Deep inside a high-voltage socket, a lead's sprung 4 mm pin has to meet the supply's output: 10 kV rms, 1 A, 20 to 40 kHz. Design the metal part that joins them. Take the inner end of the socket's PTFE tube as zero.

The tube is 14 mm outside and has an M10 × 1 thread, 12 mm deep, in that end; beyond it the bore is 9 mm. The front of your part must lie 10 mm inside. The pin arrives on an 8.5 mm stem, so it can be off centre, and nobody can see it go in.

Behind the tube, two wires arrive in M4 ring lugs, each 0.8 mm thick. A 0.5 mm spring washer and a domed M4 nut, 8 mm high and threaded 4.8 mm deep, clamp them. The cast coil begins at 26.5 mm, and the nut must stay clear of it.

The soft PTFE thread must not feel the torque of that nut. Sharp live edges would start a corona. Indoors, 0 to 35 °C; 300 a year.

I turn this in free-cutting brass and nickel-plate it, since the pin rubs in it and the lugs must keep a clean contact.

The M10 × 1 nose is 10 mm long, with a relief 2 mm wide at its root so that the 14 mm shoulder closes on the tube. In its front a 60° funnel opens to 8.4 mm, nearly the whole bore, and leads an off-centre pin into the 4 mm hole. The hole is 20 mm deep, of which about 16 mm is straight for the pin's springs.

The body behind the shoulder is 12 mm long. Two flats, 12 mm apart, take a spanner while the nut is tightened, so the torque stays out of the PTFE. They run the whole length of the body, since a step at their end would be one more sharp edge. The shoulder still covers the tube's end by at least 0.5 mm all round.

Left sharp, the body's edges would start a corona. So the back rim is rounded 1.5 mm, the shoulder's front rim 0.5 mm and the long edges of the flats 2 mm, all before plating.

A 6 mm long M4 tail carries the lugs on bare metal. Lugs and washer use 2.1 mm, and 3.9 mm enters the nut without reaching the bottom of its thread. The stack ends at 12 + 2.1 + 8 = 22.1 mm, 4.4 mm short of the coil.

CAD program (build123d, mm):

```python
"""Socket contact. Screws into the tube's inner end. A spanner holds its flats while the lugs are clamped to its back, metal to metal. z = 0 is the tube's inner end; +z runs into the tube, so the coil lies on the -z side."""

from build123d import *

UNDERCUT_W = 2
CONTACT_THREAD = 10
CONTACT_NOSE = 10
CONTACT_RELIEF = 8.5
CONTACT_D, CONTACT_H, CONTACT_R, CONTACT_TAIL, CONTACT_FLATS = 14, 12, 1.5, 6, 12
FLATS_R, SHOULDER_R = 2, 0.5  # against corona, as is CONTACT_R; FLATS_R is the largest, so that the rims can run round the corners
PIN_D, PIN_DEPTH, FUNNEL_D, FUNNEL_ANGLE = 4, 20, 8.4, 60  # takes a sprung 4 mm pin on a stem of 8.5 x 100
BESIDE = (Align.CENTER, Align.MIN, Align.MIN)


def stepped(*steps):
    """The half section of a round piece, from steps of (diameter, from, to)."""
    with BuildSketch() as section:
        for d, low, high in steps:
            with Locations((0, low)):
                Rectangle(d / 2, high - low, align=Align.MIN)
    return section.sketch


def rim(part, z):
    """The outer round edge at a height."""
    return part.edges().filter_by(GeomType.CIRCLE).filter_by_position(Axis.Z, z - 0.01, z + 0.01).sort_by(SortBy.RADIUS)[-1]


def outline(part, z):
    """All outer edges of the level face at a height."""
    return part.faces().filter_by(Axis.Z).filter_by_position(Axis.Z, z - 0.01, z + 0.01)[0].outer_wire().edges()


with BuildPart() as contact:
    with BuildSketch(Plane.XZ):
        add(stepped((CONTACT_THREAD, UNDERCUT_W, CONTACT_NOSE), (CONTACT_RELIEF, 0, UNDERCUT_W), (CONTACT_D, -CONTACT_H, 0),
                    (4, -CONTACT_H - CONTACT_TAIL, -CONTACT_H)))
    revolve()
    chamfer([rim(contact, CONTACT_NOSE), rim(contact, -CONTACT_H - CONTACT_TAIL)], 0.5)
    with PolarLocations(0, 2), Locations((0, CONTACT_FLATS / 2, -CONTACT_H)):
        Box(CONTACT_D, 2, CONTACT_H, align=BESIDE, mode=Mode.SUBTRACT)
    fillet([edge for flat in contact.faces().filter_by(Axis.Y) for edge in flat.edges().filter_by(Axis.Z)], FLATS_R)
    fillet(outline(contact, -CONTACT_H), CONTACT_R)
    fillet(outline(contact, 0), SHOULDER_R)
    with Locations((0, 0, CONTACT_NOSE)):
        CounterSinkHole(PIN_D / 2, FUNNEL_D / 2, PIN_DEPTH, FUNNEL_ANGLE)

result = contact.part
```
